Three skins close the round cable drum at the foot of a robot, and this is the plain one, used twice, so 600 are needed a year. Heights count from the ledge on which it stands. Behind its foot is a machined rim, 685.8 mm in diameter and 21 mm high, with two M6 threads at 11 mm, 45° to each side of the skin's middle. A lid turns above, its underside at 129 mm. Inside, a cable sleeve rolls round as far out as radius 338. It glides on a plastic tray of radius 342, whose edge lies behind the skin from 64 to 69 mm. Fitters take the skin off to reach the cables; otherwise it meets boots, hoses and splashed mortar.

The rim sets an inside radius of 343 mm, which also leaves 5 mm to the rolling sleeve. Each skin covers 119.8° and not a full third, so three of them leave gaps of about 1.2 mm and never jam when one is put back.

It is 126 mm high and ends 3 mm under the turning lid. Only the lowest 21 mm have the rim behind them; higher up, the tray's edge catches the skin once it is pushed in by 1 mm. The curve stiffens the rest, and 2 mm sheet is enough without a rolled edge. Two 6.6 mm holes take the screws; with so few, a fitter has the skin off in a minute.

DC01 rolls evenly to this radius. The strip is cut by laser with its holes, and its edges, drawn square, are broken by 0.4 mm, for the fitters' hands and because powder thins on a sharp edge. Then it is rolled, and powder-coated on both faces, since water gets behind it.

The part in FreeCAD (millimetres):

```python
"""Drum shell. z = 0 lies 33 mm below the ledge on which it stands; x points to the skin's middle."""

import FreeCAD as App
import Part
from FreeCAD import Vector
from math import cos, radians, sin

CLEAR = {3: 3.4, 4: 4.5, 5: 5.5, 6: 6.6, 8: 9, 10: 11, 12: 13.5, 20: 22}
DRUM_R, DRUM_WALL, DRUM_TOP = 343, 2, 159
SHELL_ANGLE, SHELL_SCREWS = 119.8, (-45, 45)  # the drum comes off in three shells
FOOT_TOP = 32
RIM_TOP = 54
Z = Vector(0, 0, 1)


def polar(r, angle, z=0):
    return Vector(r * cos(radians(angle)), r * sin(radians(angle)), z)


DRUM_FOOT = FOOT_TOP + 1
SCREW_Z = (FOOT_TOP + RIM_TOP) / 2 + 1

outline = Part.makePolygon([
    Vector(DRUM_R, 0, DRUM_FOOT),
    Vector(DRUM_R, 0, DRUM_TOP),
    Vector(DRUM_R + DRUM_WALL, 0, DRUM_TOP),
    Vector(DRUM_R + DRUM_WALL, 0, DRUM_FOOT),
    Vector(DRUM_R, 0, DRUM_FOOT),
])
shell = Part.Face(outline).revolve(Vector(0, 0, 0), Z, SHELL_ANGLE)
shell.rotate(Vector(0, 0, 0), Z, -SHELL_ANGLE / 2)

# Clearance holes for the screws, right through the wall
for a in SHELL_SCREWS:
    hole = Part.makeCylinder(CLEAR[6] / 2, 3 * DRUM_WALL, polar(DRUM_R - DRUM_WALL, a, SCREW_Z), polar(1, a))
    shell = shell.cut(hole)

result = shell
Part.show(result)
```
